This is the fixed half of a monitor arm's swivel. Datum: where the vertical swivel axis crosses the arm's axis; x points away from the mast, z up.

- Mast plate at x = -53: four M5 screws enter 10 mm, at 25.5 mm radius and 45° to the vertical. Two leads with 7 mm plugs come through its middle, in a grommet with a 28 mm flange.
- The arm's tongue is a slice of a 62 mm ball, 28 mm over its bushes, and swings ±60°. The arm keeps 30.3 mm from the axis above and below it, and its outside is a 16° cone that leaves the ball.
- Shoulder bolt from above: 10 x 40 mm, then M8 x 13. Its head sits at z = 23.3 on springs and a 21 x 7 mm ring, whose 4 mm key pin reaches x = -14.5. The bolt sets the friction.
- Stop: a 6 x 18 mm dowel at x = 16, top at z = -8, removable from below.
- Load: 150 N at 435 mm, any direction.
- Yearly: 120.

Root and arm should read as one shape, so the outside is a 62 mm cylinder that rolls over at the axis in a piece of the ball and runs out in the arm's cone. It is turned from 6061 bar, then drilled and slotted on the mill.

The slot is 28.2 mm high, 0.2 more than the tongue over its bushes. A socket behind it reaches x = -32 and clears the ball by 1 mm. A 40 mm bore from the back meets it and brings the leads in. The lugs are round, 29.8 mm in radius, which leaves 0.5 mm to the arm.

The upper lug has a 21 mm bore with a 4.1 mm keyway, so the swinging arm can't turn the ring and loosen the bolt. In the lower lug the 10 mm bore runs 2.5 mm deeper than the bolt's shoulder. The bolt never bottoms, and can take up wear.

At the stop, 65 N m over 16 mm is 4.1 kN. The dowel sits 12 mm deep, at a mean of 57 MPa; the hole's mouth sees several times that and needs a test.

CAD program (OpenSCAD, mm):

```openscad
// Monitor fork. The origin lies on the swivel's axis; x points away from the mast.

$fn = 96;
FINE = 192;  // facets of the large radii
eps = 0.01;

PITCH = 0.8;  // M5
CORE = 4.2;
PRESS = 0.03;  // a dowel's hole is reamed so much under size

function polar(r, a) = [r * cos(a), r * sin(a)];

STOP_D = 6;
FORK_SPRING = [1.1, 1.21];
FORK_D = 62;
FORK_BORE = 40;
FORK_BACK = -53;
FORK_END = 30;
FORK_GAP = [-14, 14.2];
CONE_ANGLE = 16;
// the ball's room in the root
FORK_FLOOR = -16;
SOCKET_FLOOR = -32;
SOCKET_R = 28.8;
SOCKET_CORNER = 6;
PRESSURE_D = 21;
PRESSURE_H = 7;
SHOULDER_D = 10;
SHOULDER_L = 40;
TAKE_UP = 2.5;  // the shoulder stays so far off its seat: the screw sets the friction, and takes up tolerance and wear
RING_PIN_L = 8;
RING_PIN_SEAT = 4;
RING_KEYWAY = 4.1;
FORK_SCREWS = [for (a = [45, 135, 225, 315]) polar(25.5, a)];
FORK_STOP_R = 16;

FORK_SEAT = PRESSURE_H - FORK_GAP[0];
FORK_HEAD_Z = FORK_SEAT + FORK_SPRING[0] + FORK_SPRING[1];
FORK_THREAD_Z = FORK_HEAD_Z - SHOULDER_L - TAKE_UP;
RING_KEYWAY_END = RING_PIN_SEAT - RING_PIN_L - PRESSURE_D / 2 - 0.5;

// x and radius on the knuckle's ball, so far from the arm's axis.
function on_ball(angle) = polar(FORK_D / 2, angle);

function on_cone(x) = [x, (FORK_D / 2 - x * sin(CONE_ANGLE)) / cos(CONE_ANGLE)];

// Goes down from the origin.
module hole(d, depth) {
    translate([0, 0, -depth])
        cylinder(d = d, h = depth + eps);
}

// Blind thread, drilled three pitches deeper.
module tapped(d, depth) {
    hole(d, depth);
    hole(CORE, depth + 3 * PITCH);
}

module fork_blank() {
    r = FORK_D / 2;
    profile = concat(
        [for (a = [90 : -2 : 90 - CONE_ANGLE]) on_ball(a)],
        [on_cone(FORK_END), [FORK_END, 0], [FORK_BACK, 0], [FORK_BACK, r - 0.5], [FORK_BACK + 0.5, r]]
    );
    rotate([0, 90, 0])
        rotate_extrude($fn = FINE)
            polygon([for (p = profile) [p[1], p[0]]]);
}

module fork_socket() {
    corner = SOCKET_CORNER + 0.1;
    offset(r = corner) offset(delta = -corner)
        intersection() {
            circle(SOCKET_R, $fn = FINE);
            translate([0, (FORK_GAP[0] + FORK_GAP[1]) / 2])
                square([FORK_D, FORK_GAP[1] - FORK_GAP[0]], center = true);
        }
}

module keyway() {
    hull()
        for (x = [0, RING_KEYWAY_END])
            translate([x, 0])
                circle(d = RING_KEYWAY);
}

difference() {
    fork_blank();

    translate([FORK_BACK, 0, 0])
        rotate([0, -90, 0])
            hole(FORK_BORE, SOCKET_FLOOR + 2 - FORK_BACK, $fn = FINE);

    // the lugs are round about the axis
    linear_extrude(2 * FORK_D, center = true)
        difference() {
            translate([FORK_END / 2, -FORK_D / 2])
                square(FORK_D);
            circle(FORK_END - 0.2, $fn = FINE);
        }

    translate([FORK_FLOOR, -FORK_D, FORK_GAP[0]])
        cube([FORK_D, 2 * FORK_D, FORK_GAP[1] - FORK_GAP[0]]);
    translate([SOCKET_FLOOR, 0, 0])
        rotate([90, 0, 90])
            linear_extrude(FORK_FLOOR - SOCKET_FLOOR + eps)
                fork_socket();

    translate([0, 0, FORK_D / 2 + 1]) {
        hole(PRESSURE_D, FORK_D / 2);
        hole(SHOULDER_D, FORK_D / 2 + 1 - FORK_THREAD_Z);
        hole(8, FORK_D + 2);
    }
    linear_extrude(FORK_D)
        keyway();

    translate([FORK_STOP_R, 0, 0])
        hole(STOP_D - PRESS, FORK_D);

    for (p = FORK_SCREWS)
        translate([FORK_BACK, p[0], p[1]])
            rotate([0, -90, 0])
                tapped(5, 12);
}
```
